Four upright screws raise a robot's deck. Each needs its bearing held under the lift plate. Sizes are from the screw's axis and the plate's underside.

- Plate: 6 mm steel with a 29 mm bore and four 6.6 mm holes on a 49 mm circle.
- Bearing: 15 x 35 x 16 mm, double row, its top face against the plate. The outer ring stands still.
- Below the bearing a 24 mm lock nut turns with the screw, and must be reached with a socket.
- Load: 2.6 kN downward. That is half of the load and deck, for a deck that rests on two opposite screws.
- Room: a frame wall stands 34 mm from the axis, and a swinging arm passes 39 mm below the plate.
- Dusty indoor air. 480 a year.

The bearing hangs under the plate, so the load pulls the housing away from it. I make a C45 ring, 62 mm in diameter and 19 mm high, turned in two set-ups. It stays 3 mm clear of the wall.

The seat is 35 mm to H7 and exactly 16 mm deep, so the plate itself shuts the bearing in and no cover or snap ring is needed. Under it a 3 mm ledge with a 29 mm bore carries the outer ring and lets the lock nut and its socket through. 2600 N over π × 35 × 3 = 330 mm² shears the ledge with 8 MPa.

Four M6 threads run through the full height, for screws put in from above the plate. They leave 4 mm of metal towards the bearing and 3.5 mm outside. The surface is blackened, which adds almost nothing to the fit.

The part in build123d (millimetres):

```python
"""Screw housing. z = 0 lies against the lift plate, which shuts the bearing in."""

import math
from build123d import *

LEAD_IN = 0.5
THRUST_OD = 35
THRUST_W = 16
HOUSING_D, HOUSING_H, HOUSING_BORE, HOUSING_PCD = 62, 19, 29, 49
CUT = Mode.SUBTRACT


def level(z):
    """Sketch plane (x, y), facing up."""
    return Plane.XY.offset(z)


def circle(d, count, start=0):
    turns = [math.radians(start + 360 * k / count) for k in range(count)]
    return [(d / 2 * math.cos(a), d / 2 * math.sin(a)) for a in turns]


def boss(plane, spots, d, height, mode=Mode.ADD):
    with BuildSketch(plane) as sketch:
        with Locations(*spots):
            Circle(d / 2)
    extrude(sketch.sketch, amount=height, mode=mode)


def drill(plane, spots, d, depth):
    boss(plane, spots, d, -depth, CUT)


def spin(profile, mode=Mode.ADD):
    """Revolves (diameter, z) or (diameter, z, chamfer) about z."""
    spots, points = [Vector(p[0] / 2, p[1]) for p in profile], []
    for k, spot in enumerate(spots):
        sides = (spots[k - 1], spots[(k + 1) % len(spots)])
        points += [spot + (s - spot).normalized() * profile[k][2] for s in sides] if len(profile[k]) > 2 else [spot]
    revolve(Plane.XZ * Face(Wire.make_polygon(points)), Axis.Z, mode=mode)


seat = THRUST_OD + 0.02  # H7: the outer ring stands still
with BuildPart() as housing:
    spin([(seat, 0, LEAD_IN), (HOUSING_D, 0, LEAD_IN), (HOUSING_D, -HOUSING_H, 1), (HOUSING_BORE, -HOUSING_H, LEAD_IN), (HOUSING_BORE, -THRUST_W), (seat, -THRUST_W)])
    drill(level(0), circle(HOUSING_PCD, 4, 45), 6, HOUSING_H)

result = housing.part
```
